Cover the electronics and motor wires of a small racing quadcopter against propellers and crashes, at 2,000 a year. Measured from the centre of the base plate's top face, it rests on four standoffs 16 mm high, at 7.6 mm either side 19 mm ahead and 7 mm either side 43.5 mm behind, under M2 screws with 3.5 mm heads, the rear two through a tail fin; it also covers four arms, 13 mm wide narrowing to 11.6 mm, which lie 40° from the cross axis and carry three 1.6 mm wires each to motors whose bells begin at 60.5 mm, with a 2.5 mm cable tie round each arm at 56 mm. A 32 mm square board turned 45° lies 3 to 4.2 mm up and needs cooling air, a capacitor reaches 13.2 mm, a video transmitter on its edge reaches 15.5 mm from 23.5 to 40.5 mm behind and out to 7.5 mm on the left, an aerial leaves upward 44.7 mm behind, a nose piece 22 mm high closes the front at 21.9 mm, and the 76.2 mm propellers pass 14 mm above the arms.

One polycarbonate moulding covers body and arms, because separate arm covers would add tools and fastenings. PC takes knocks at a wall of 1.1 mm. The inside opens downward and the screw recesses upward, with draft on the walls, so a plain two-part mould releases it.

Each sleeve is a tent, about 10 mm high where it leaves the body and 4.4 mm at its end, which keeps it below the propellers. It stops at 59.7 mm, 0.8 mm short of the motor's bell. A flange there stands above the sleeve and keeps the cable tie on. Blends of 2.5 mm join the sleeves to the flanks.

Bosses 5.9 mm across sit on the standoffs. Recesses above them take the screw heads in front and locate the fin at the rear. The turned board is wider than the body, so a 13 mm high arch in each side lets its corners out and air in. The roof rises to a gable in front to meet the nose, and a 3 mm notch at the rear passes the aerial.

The part in build123d (millimetres):

```python
"""Shell."""

import functools
import math
from build123d import *

WHEELBASE = 140
MOTOR_R = WHEELBASE / 2
SWEEP = 40  # arms, from the cross axis
ARM_ANGLES = (SWEEP, 180 - SWEEP, 180 + SWEEP, 360 - SWEEP)
DRAFT = 1
M2_CLEAR = 2.2
HEAD_ROOM = 3.9
STANDOFF_H = 16
FRONT_X, FRONT_Y = 7.6, -19
REAR_X, REAR_Y = 7, 43.5
FRONT_STANDOFFS = [(FRONT_X, FRONT_Y), (-FRONT_X, FRONT_Y)]
REAR_STANDOFFS = [(REAR_X, REAR_Y), (-REAR_X, REAR_Y)]
STANDOFFS = FRONT_STANDOFFS + REAR_STANDOFFS
ARM_ROOT_HALF, ARM_END_HALF = 6.5, 5.8
PAD_ROOT = 60.2
FRONT, REAR = -21.7, 46.5  # ends of the plate's spine and of the shell
WALL = 1.1
SPINE_FRONT_HALF, SPINE_REAR_HALF = 11.6, 10.9  # at the plate
CROWN, ROOF_PITCH, CROWN_R, EAVE_R = 18, 4, 20, 1.5
PEAK, GABLE_PITCH, GABLE_END, GABLE_R = 23.6, 26, 7, 2
SKIRT, RIDGE_R, SKIRT_R, ROOT_BLEND = 1.1, 2.4, 1.6, 2.5
SLEEVE_ROOT, RIDGE_ROOT = 8, 14  # along the arm, and the height at which the flanks meet there
SLEEVE_END, RIDGE_END = 59.7, 4.9  # the sleeve ends 0.8 short of the motor's bell
FLANGE_T, FLANGE_HALF, FLANGE_SIDE, FLANGE_H, FLANGE_TOP_HALF, FLANGE_BLEND = 1.15, 8, 3.5, 6.4, 2.5, 0.4
ARCH_FOOT, ARCH_APEX, ARCH_R = 11.8, 17.2, 5.5
FRONT_SEAT, REAR_SEAT, BOSS_D = 17.8, 17.2, 5.9
AERIAL_NOTCH = 3
SOCKET_Y = 44.7


def tan(degrees):
    return math.tan(math.radians(degrees))


def mirrored(half):
    """A closed outline from its +x half."""
    return half + [(-x, *rest) for x, *rest in reversed(half) if x]


def across_arm(r, angle=0):
    """The upright plane across an arm, r from the centre."""
    return Plane(Rot(0, 0, angle) * Plane.YZ.offset(r).location)


def across_spine(y):
    return Plane.XZ.offset(-y)


def roof_section(apex, pitch, radius, inset):
    """A pitched roof with a rounded ridge, wider and deeper than the shell."""
    half, top = SPINE_FRONT_HALF + 2, apex - inset * math.hypot(1, tan(pitch))
    with BuildSketch() as roof:
        Polygon(*mirrored([(half, -10), (half, top - half * tan(pitch)), (0, top)]), align=None)
        fillet(roof.vertices().sort_by(Axis.Y)[-1], radius - inset)
    return roof.sketch


def spine_body(inset=0):
    """The spine's outside, or with inset its room, which runs past the open ends and below the plate's top. It is longer in front, for the sleeves' blends to run out on."""
    taper = (SPINE_FRONT_HALF - SPINE_REAR_HALF) / (REAR - FRONT)
    front, rear = FRONT - ROOT_BLEND, REAR + inset
    fall = (PEAK - CROWN) / (GABLE_END - FRONT)
    with BuildPart() as spine:
        with BuildSketch(across_spine(front - 1)):
            add(roof_section(CROWN, ROOF_PITCH, CROWN_R, inset))
        extrude(amount=front - REAR - 3)
        with BuildSketch(across_spine(front - 1)):
            add(roof_section(PEAK + (ROOT_BLEND + 1) * fall, GABLE_PITCH, GABLE_R, inset))
        extrude(amount=GABLE_END - front + 9, dir=(0, 1, -fall))
        with BuildSketch(Plane.XY.offset(-inset)):
            Polygon(*mirrored([(SPINE_FRONT_HALF - inset + ROOT_BLEND * taper, front), (SPINE_REAR_HALF - inset * (1 + taper), rear)]), align=None)
        extrude(amount=PEAK + 3, taper=DRAFT, mode=Mode.INTERSECT)
        eaves = [e for e in spine.edges() if e.center().Z > STANDOFF_H - 1 and abs(e.center().X) > 9 and abs((e % 0.5).Y) > 0.9]
        fillet(eaves, EAVE_R - inset)
    return spine.part


def sleeve_section(r, inset=0):
    """The tent across a sleeve, r from the centre; a negative inset gives what lies round it."""
    ridge = RIDGE_ROOT + (RIDGE_END - RIDGE_ROOT) * (r - SLEEVE_ROOT) / (SLEEVE_END - SLEEVE_ROOT)
    half = ARM_ROOT_HALF + (ARM_END_HALF - ARM_ROOT_HALF) * r / PAD_ROOT
    eave, foot = half - SKIRT * tan(DRAFT), half + 4 * tan(DRAFT)
    with BuildSketch() as tent:
        Polygon(*mirrored([(foot, -4), (eave, SKIRT), (0, ridge)]), align=None)
        if inset:
            offset(amount=-inset, kind=Kind.INTERSECTION)
        levels = tent.vertices().group_by(Axis.Y)
        fillet(levels[2], RIDGE_R - inset)
        fillet(levels[1], SKIRT_R - inset)
    return tent.sketch


def sleeve_body(angle, inset=0):
    with BuildPart() as sleeve:
        for r in (SLEEVE_ROOT, SLEEVE_END + inset if inset else SLEEVE_END - FLANGE_T / 2):
            with BuildSketch(across_arm(r, angle)):
                add(sleeve_section(r, inset))
        loft(ruled=True)
        split(bisect_by=Plane.XY.offset(-inset))
    return sleeve.part


def flange_body():
    """The lip at a sleeve's end, which keeps the tie on."""
    with BuildPart() as flange:
        with BuildSketch():
            with Locations((SLEEVE_END - FLANGE_T / 2, 0)):
                Rectangle(FLANGE_T, 2 * FLANGE_HALF)
        extrude(amount=FLANGE_H, taper=DRAFT / 2)
        chamfer(flange.edges().filter_by(Axis.X).group_by(Axis.Z)[-1], FLANGE_HALF - FLANGE_TOP_HALF, FLANGE_H - FLANGE_SIDE, reference=flange.faces().sort_by(Axis.Z)[-1])
    return flange.part


def sleeve_roots(body):
    """The edges along which the sleeves meet the spine's flanks."""
    flanks = [f for f in body.faces().filter_by(GeomType.PLANE) if abs(f.normal_at().X) > 0.99 and f.area > 200]
    return [e for f in flanks for e in f.edges() if 0.1 < e.center().Z < RIDGE_ROOT and FRONT + 1 < e.center().Y < REAR - 1]


@functools.cache
def shell_skin():
    """The shell's outside as one solid: what the mould's cavity forms."""
    with BuildPart() as skin:
        add(spine_body())
        for angle in ARM_ANGLES:
            add(sleeve_body(angle))
        fillet(sleeve_roots(skin.part), ROOT_BLEND)
        with BuildSketch(Plane.YZ):  # the front end
            Polygon((FRONT, 0), (FRONT + 2 * PEAK * tan(DRAFT), 2 * PEAK), (FRONT - 2 * ROOT_BLEND, 2 * PEAK), (FRONT - 2 * ROOT_BLEND, 0), align=None)
        extrude(amount=SPINE_FRONT_HALF + ROOT_BLEND, both=True, mode=Mode.SUBTRACT)
        with Locations(*[Rot(0, 0, angle) for angle in ARM_ANGLES]):
            add(flange_body())
        fillet([e for e in skin.edges(Select.NEW) if e.center().Z > 0.1], FLANGE_BLEND)
        for seat, places in ((FRONT_SEAT, FRONT_STANDOFFS), (REAR_SEAT, REAR_STANDOFFS)):
            with BuildSketch(Plane.XY.offset(seat)):
                with Locations(*places):
                    Circle(HEAD_ROOM / 2)
            extrude(amount=5, taper=-DRAFT, mode=Mode.SUBTRACT)
    return skin.part


@functools.cache
def shell_hollow():
    """The room inside the shell, with its openings: what the mould's core forms."""
    with BuildPart() as room:
        add(spine_body(WALL))
        for angle in ARM_ANGLES:
            add(sleeve_body(angle, WALL))
        fillet(sleeve_roots(room.part), ROOT_BLEND)  # leaves room round the board's edges
        with BuildSketch(Plane.XY.offset(STANDOFF_H)):  # bosses that sit on the standoffs
            with Locations(*STANDOFFS):
                Circle(BOSS_D / 2)
        extrude(amount=PEAK - STANDOFF_H, taper=-DRAFT, mode=Mode.SUBTRACT)
        with BuildSketch(Plane.YZ) as arch:  # side openings for the board's corners
            Polygon(*mirrored([(ARCH_FOOT, -WALL / 2), (ARCH_FOOT, 0), (0, ARCH_APEX)]), align=None)
            fillet(arch.vertices().sort_by(Axis.Y)[-1], ARCH_R)
        extrude(amount=MOTOR_R / 2, both=True)
        with BuildSketch(Plane.XY.offset(STANDOFF_H - 1)):
            with Locations(*STANDOFFS):
                Circle(M2_CLEAR / 2)
            with Locations((0, REAR)):  # way for the aerial
                SlotCenterToCenter(2 * (REAR - SOCKET_Y) + 1, AERIAL_NOTCH, rotation=90)
        extrude(amount=CROWN - STANDOFF_H + 2)
    return room.part


with BuildPart() as shell:
    add(shell_skin())
    add(shell_hollow(), mode=Mode.SUBTRACT)

result = shell.part
```
